The last gear of a tiny servo carries the user's horn, turns the position sensor and takes 59 mN m at stall, plus up to 12 N of side pull from the horn. With z = 0 at its underside, resting 0.05 mm above another gear, it is driven at 17:7 by a nylon pinion 4.2 mm away (7 teeth, module 0.35, 25 degrees, shift +0.3, tip 3.32 mm) up to z = 2.8; a 1 mm sensor shaft enters to z = 2.45, with a flat from 0.35 up that leaves 0.8 mm. The cover gives a radius of 3.35 mm, a 4.18 mm bearing hole from z = 3.7 to 4.75, and stops from z = 2.9 to 3.7, reaching in to a radius of 2.35 mm, with faces 0.8 mm off the radii at 95 degrees either side of centre, where the stop lug points straight away from the pinion. Horns have sockets 1.8 mm deep with 24 serrations, 3.67 over 3.37 mm, and a 1.5 mm screw that enters 3.2 mm; 500,000 a year, also in damp air.

Acetal suits all four jobs: it runs well on the nylon pinion and, unlike nylon, holds its fits on shaft, bearing and horn in damp air. One shot forms everything, so nothing can slip between teeth and spline.

The wheel has 17 teeth of module 0.35 over a 2.8 mm face; 59/2.975 = 20 N gives just under 50 MPa at the roots by my estimate. Above it a 4.5 mm shoulder meets the cover if the horn is pulled, and a lug 1.6 mm wide reaches out to 3.2 mm for the stops. The 4.1 mm collar runs with 0.08 mm of play.

The bore is round at its mouth and then D-shaped. A rib in it overlaps the shaft by 0.04 mm, crushes and presses flat on flat, so the sensor follows without play. The spline is 3.7 mm across and 2 mm long, with a 1.2 mm pilot for the horn screw. That pilot stops 1.2 mm short of the sensor's bore.

The model, in build123d:

```python
"""Output gear, built up from its underside at z = 0.

The heights DECK, TURRET_TOP, SPLINE_Z, SPLINE_TOP, POT_FLAT_Z and POT_SHAFT_TOP, and those in capitals worked out from them, count from the servo's underside; the gear's underside lies at OUTPUT_Z there. With that taken off, shoulder, collar, top, key_z and bore_z count from z = 0.
"""

from math import acos, cos, pi, radians, sin, tan
from build123d import *

PLATE = 1.05
EDGE_R = 0.3
LEAD_IN = 0.15
DECK = 12.15  # the floor under the gear train
TURRET_TOP = 21.7  # of the cover, round the collar
CEILING = TURRET_TOP - PLATE
OUTPUT_WHEEL = (17, 0.35, -0.3, 6.42, 4.98)
PRESSURE_ANGLE = 25
BACKLASH = 0.015  # half off the pinion's teeth, half off the wheel's
SWELL_ROOM = 0.02  # more backlash, all off the wheel's teeth, for the nylon to swell into
END_PLAY = 0.05  # at each thrust face
CLEAR = 0.2  # between pieces that must not touch
SLIP = 0.1  # between pieces that only go together
FACE_1, FACE_2, FACE_3, FACE_4, OUTPUT_FACE = 0.6, 0.6, 0.9, 1.5, 2.8
WHEEL_GAP = 0.25  # more than end play and tilt let two wheels close
GEAR_1_Z = DECK + CLEAR
GEAR_2_Z = GEAR_1_Z + FACE_1 + WHEEL_GAP
GEAR_3_Z = GEAR_2_Z + FACE_2 + WHEEL_GAP
GEAR_4_Z = GEAR_3_Z + FACE_3 + WHEEL_GAP
OUTPUT_Z = GEAR_4_Z + FACE_4 + WHEEL_GAP
OUTPUT_PRESS = 0.03
CRUSH_D, CRUSH = 0.3, 0.04  # a rib in the output's bore presses flat on flat, so the feedback has no play
GATE_R, GATE_POCKET_D, GATE_POCKET = 1.8, 0.8, 0.2  # three pockets under the wheel sink the gates
COLLAR_D = 4.1
SHOULDER_D = 4.5  # meets the cover if the output is pulled; a push goes into the gear below
SPLINE_Z = 22.5
SPLINE_TOP = 24.5
SPLINE_D = 3.7
SPLINE_ROOT_D = 3.4
SPLINE_TEETH = 24
HORN_SCREW_PILOT_D = 1.2
HORN_SCREW_PILOT_DEPTH = 3.7
LUG_R = 3.2  # stop lug on the output wheel
LUG_WIDTH = 1.6
POT_SHAFT_D = 1  # the position sensor's shaft
POT_SHAFT_FLAT = 0.8  # thickness left at the flat
POT_FLAT_Z, POT_SHAFT_TOP = 17.3, 19.4
UP = (Align.CENTER, Align.CENTER, Align.MIN)


def level(z):
    return Plane.XY.offset(z)


def polar(r, angle):
    return (r * cos(angle), r * sin(angle))


def teeth(gear, z):
    """Involute spur teeth, the first on +x, with rounded roots."""
    count, module, shift, tip_d, root_d = gear
    is_wheel = count > 12
    alpha, pitch_r, tip_r, root_r = radians(PRESSURE_ANGLE), module * count / 2, tip_d / 2, root_d / 2
    base_r = pitch_r * cos(alpha)
    start_r, foot_r = max(base_r, root_r + 0.4 * module), root_r + 0.2 * module
    thick = module * (pi / 2 + 2 * shift * tan(alpha)) - BACKLASH / 2 - (SWELL_ROOM if is_wheel else 0)

    def half(r):
        return thick / (2 * pitch_r) + tan(alpha) - alpha - tan(acos(base_r / r)) + acos(base_r / r)

    # A wheel's flank is one arc, a pinion's more curved flank two. Below it the gap narrows, more so in a wheel, whose mate has sharp tips
    arcs, narrowing = ([(0, 0.4, 1)], 0.7) if is_wheel else ([(0, 0.12, 0.35), (0.35, 0.65, 1)], 0.9)
    flanks = [[start_r + part * (tip_r - start_r) for part in arc] for arc in arcs]
    step = 2 * pi / count
    foot = step / 2 - narrowing * (step / 2 - half(start_r))
    with BuildSketch(level(z)) as outline:
        with BuildLine():
            for at in (k * step for k in range(count)):
                for side in (-1, 1):
                    Line(polar(foot_r, at + side * foot), polar(start_r, at + side * half(start_r)))
                    for flank in flanks:
                        ThreePointArc([polar(r, at + side * half(r)) for r in flank])
                Line(polar(tip_r, at - half(tip_r)), polar(tip_r, at + half(tip_r)))
                ThreePointArc(polar(foot_r, at + foot), polar(root_r, at + step / 2), polar(foot_r, at + step - foot))
        make_face()
    return outline.sketch


def spline(z, press=0):
    """The serration of the output, shared with the horns' sockets."""
    step = 2 * pi / SPLINE_TEETH
    tooth = [(SPLINE_ROOT_D, -0.4), (SPLINE_D, -0.12), (SPLINE_D, 0.12), (SPLINE_ROOT_D, 0.4)]
    with BuildSketch(level(z)) as outline:
        Polygon(*[polar((d - press) / 2, (k + part) * step) for k in range(SPLINE_TEETH) for d, part in tooth], align=None)
    return outline.sketch


def d_shape(d, flat, z, press=0):
    """A shaft at its flat, or the bore that is pressed on it."""
    with BuildSketch(level(z)) as outline:
        Circle((d - press) / 2)
        with Locations((flat - d / 2 - press / 2, 0)):
            Rectangle(d, 2 * d, align=(Align.MIN, Align.CENTER), mode=Mode.SUBTRACT)
    return outline.sketch


shoulder, collar, top = CEILING - END_PLAY - OUTPUT_Z, SPLINE_Z - OUTPUT_Z, SPLINE_TOP - OUTPUT_Z
with BuildPart() as gear:
    extrude(teeth(OUTPUT_WHEEL, 0), OUTPUT_FACE)
    # Shoulder and stop lug; the lug's outer edge is broken to pass the cover's inside fillet
    with BuildSketch():
        Rectangle(LUG_R, LUG_WIDTH, align=(Align.MAX, Align.CENTER))
        Circle(LUG_R, mode=Mode.INTERSECT)
        Circle(SHOULDER_D / 2)
    extrude(amount=shoulder)
    chamfer(gear.edges().group_by(Axis.Z)[-1].sort_by(Axis.X)[0], LEAD_IN)
    # Collar, which runs in the cover, and spline with its lead-in
    with Locations((0, 0, shoulder)):
        Cylinder(COLLAR_D / 2, collar - shoulder, align=UP)
    chamfer(gear.edges().group_by(Axis.Z)[-1], LEAD_IN)
    extrude(spline(collar), top - collar)
    with BuildSketch(Plane.XZ):
        Polygon((SPLINE_D / 2 - 2 * EDGE_R, top + EDGE_R), (SPLINE_D / 2 + EDGE_R, top - 2 * EDGE_R), (SPLINE_D / 2 + EDGE_R, top + EDGE_R), align=None)
    revolve(axis=Axis.Z, mode=Mode.SUBTRACT)
    with PolarLocations(GATE_R, 3):
        Cylinder(GATE_POCKET_D / 2, GATE_POCKET, align=UP, mode=Mode.SUBTRACT)
    # Bore for the potentiometer's shaft, round at its mouth, then keyed, with a crush rib; the shaft's step and end stay clear of it
    key_z, bore_z = POT_FLAT_Z + CLEAR - OUTPUT_Z, POT_SHAFT_TOP + CLEAR - OUTPUT_Z
    with Locations(Rot(180, 0, 0)):
        CounterSinkHole((POT_SHAFT_D - OUTPUT_PRESS) / 2, POT_SHAFT_D / 2 + SLIP, key_z, 60)
    extrude(d_shape(POT_SHAFT_D, POT_SHAFT_FLAT, key_z, OUTPUT_PRESS), bore_z - key_z, mode=Mode.SUBTRACT)
    with Locations((CRUSH - (POT_SHAFT_D + CRUSH_D) / 2, 0, key_z)):
        Cylinder(CRUSH_D / 2, bore_z - key_z, align=UP)
    # Pilot hole for the horn screw
    with Locations((0, 0, top)):
        Hole(HORN_SCREW_PILOT_D / 2, HORN_SCREW_PILOT_DEPTH)

result = gear.part
```
